- Keeps a cable in place above the floor plate of a machine base, clear of the units round it.
- Datum: floor plate's top face and the vertical plane that the cable rests against.
- Cable: 4.7 to 6 mm thick, held 62 mm above the plate by a nylon tie up to 4.5 mm wide; it may run upright or slanting.
- Floor plate: one M4 thread, 13 mm behind the cable's plane, reached with a key from above.
- Load: a few newtons from the cable's weight and stiffness.
- The tie must not slide up or down.
- Three per machine, 900 a year; dry indoor space.

With a load of a few newtons, this can be a plain strip of 2 mm galvanised sheet, laser cut and bent once at the foot. It is 12 mm wide and 70 mm high, which leaves 8 mm above the middle of the tie.

Two notches, 2 mm deep and 5 mm high, face each other at 62 mm. The tie lies in them and can't slide, whichever way the cable slants. The strip is still 8 mm wide there.

The foot runs 21 mm back from the cable's face and has one 4.5 mm hole at 13 mm. That keeps the M4 head clear of the bend and open to a key from above. A single screw also lets the fitter turn the post to suit the cable before tightening it.

The model, in build123d:

```python
"""Cable post. An upright strip whose face looks along x, notched for a cable tie."""

from build123d import *

BRACKET_T = 2
BRACKET_FOOT = 21
STAKE_W, STAKE_H, STAKE_TIE, STAKE_NOTCH, STAKE_SCREW = 12, 70, 62, (2, 5), -13
HIGH = (Align.CENTER, Align.CENTER, Align.MAX)
UP = (0, 0, 1)
LEFT = (-1, 0, 0)
RIGHT = (1, 0, 0)
BACK = (0, 1, 0)
CLEAR = {3: 3.4, 3.5: 3.9, 4: 4.5, 5: 5.5, 6: 6.6, 8: 9, 10: 11, 12: 13}  # ISO 273


def facing(way, points, across=None):
    """Places at the points whose z looks the given way, out of the face that is drilled or screwed."""
    return [Plane(origin=p, x_dir=across, z_dir=way).location for p in points]


def level(points, z, way=UP):
    return facing(way, [(x, y, z) for x, y in points], RIGHT)


def drill(places, diameter, depth):
    with Locations(*places):
        Cylinder(diameter / 2, depth, align=HIGH, mode=Mode.SUBTRACT)


def angle_section(plane, leg, other, thickness):
    """Sheet bent square, inside radius one thickness; the outer corner lies at the origin and the legs along +x and +y."""
    with BuildSketch(plane) as sketch:
        Polygon((0, 0), (leg, 0), (leg, thickness), (thickness, thickness), (thickness, other), (0, other), align=None)
        fillet(sketch.vertices().sort_by_distance((thickness, thickness))[0], thickness)
        fillet(sketch.vertices().sort_by_distance((0, 0))[0], 2 * thickness)
    return sketch.sketch


deep, high = STAKE_NOTCH
with BuildPart() as post:
    extrude(angle_section(Plane((0, 0, 0), LEFT, BACK), BRACKET_FOOT, STAKE_H, BRACKET_T), STAKE_W / 2, both=True)
    with Locations((0, -STAKE_W / 2, STAKE_TIE), (0, STAKE_W / 2, STAKE_TIE)):
        Box(2 * BRACKET_T, 2 * deep, high, mode=Mode.SUBTRACT)
    drill(level([(STAKE_SCREW, 0)], BRACKET_T), CLEAR[4], BRACKET_T)

result = post.part
```
